A cable conduit loops over a robot's elbow, and this piece holds the conduit's clamp out beyond the forearm, where the casting offers only a small pad with two M6 threads 28 mm apart. The clamp has a sole of 104 x 46 mm and two M6 screws 80 mm apart; its centre must lie 105 mm from the middle of the pad's threads, square to their line, with the clamp parallel to the pad and turned 50° from that line. Expect the moving conduit to tug with about 100 N in any direction, for 60 robots a year.

Pad and clamp lie in parallel planes, so a flat plate joins them with no bend. It is laser-cut from 6.35 mm S235, which needs no tooling.

A 100 N tug at 105 mm bends the plate where the two screw holes weaken it. There 50.8 − 2 x 6.6 = 37.6 mm of width is left, and the stress is 10,500 / (37.6 x 6.35² / 6) = 42 MPa. That is low enough for a load that repeats with every stroke.

The thickness also gives the clamp's M6 screws six full turns of thread in the plate itself, so no nuts are needed behind it.

The foot is 52 mm wide at its end and narrows slightly toward the head. It runs into a head turned by 50° that backs the clamp's sole. Corners are rounded by 6 to 12 mm. The plate is tumbled to take off the cut edge, then painted.

The model, in FreeCAD:

```python
"""Holder plate."""

import math
import FreeCAD as App
import Part
from FreeCAD import Vector

CLEARANCE = {3: 3.4, 4: 4.5, 5: 5.5, 6: 6.6, 8: 9, 10: 11, 12: 13.5, 16: 17.5, 20: 22}


def polar(r, angle, at=(0, 0)):
    return (at[0] + r * math.cos(math.radians(angle)), at[1] + r * math.sin(math.radians(angle)))


def along(at, turn, points):
    return [polar(v, turn + 90, polar(u, turn, at)) for u, v in points]


HOLDER_SCREWS = [(-40, 0), (40, 0)]
PLATE_SHEET, PLATE_REACH, PLATE_SCREWS, PLATE_HOLDER_TURN = 6.35, 105, [(-14, 0), (14, 0)], 50


def outline(corners):
    """A face inside straight lines that meet in round corners."""
    arcs = []
    for before, (x, y, r), after in zip(corners[-1:] + corners[:-1], corners, corners[1:] + corners[:1]):
        here = Vector(x, y, 0)
        a = (Vector(before[0], before[1], 0) - here).normalize()
        b = (Vector(after[0], after[1], 0) - here).normalize()
        half = a.getAngle(b) / 2
        middle = (a + b).normalize()
        arcs.append((here + a * (r / math.tan(half)), here + middle * (r / math.sin(half) - r), here + b * (r / math.tan(half))))
    edges = []
    for arc, following in zip(arcs, arcs[1:] + arcs[:1]):
        edges.append(Part.Arc(*arc).toShape())
        edges.append(Part.LineSegment(arc[2], following[0]).toShape())
    return Part.Face(Part.Wire(edges))


def through_holes(diameter, places):
    return [Part.makeCylinder(diameter / 2, PLATE_SHEET + 2, Vector(x, y, -1)) for x, y in places]


PLATE_HOLDER = (0, PLATE_REACH)


def make_holder_plate():
    head = along(PLATE_HOLDER, PLATE_HOLDER_TURN, [(-5, -26), (54, -26), (54, 26), (-54, 26)])
    flat = outline([(-26, -12, 6), (26, -12, 6), *((*p, 8) for p in head), (-26, 45, 12)])
    plate = flat.extrude(Vector(0, 0, PLATE_SHEET))
    holes = through_holes(CLEARANCE[6], PLATE_SCREWS)
    # holder screws: M6 threads, open to their nominal diameter
    holes += through_holes(6, along(PLATE_HOLDER, PLATE_HOLDER_TURN, HOLDER_SCREWS))
    return plate.cut(holes)


result = make_holder_plate()
Part.show(result)
```
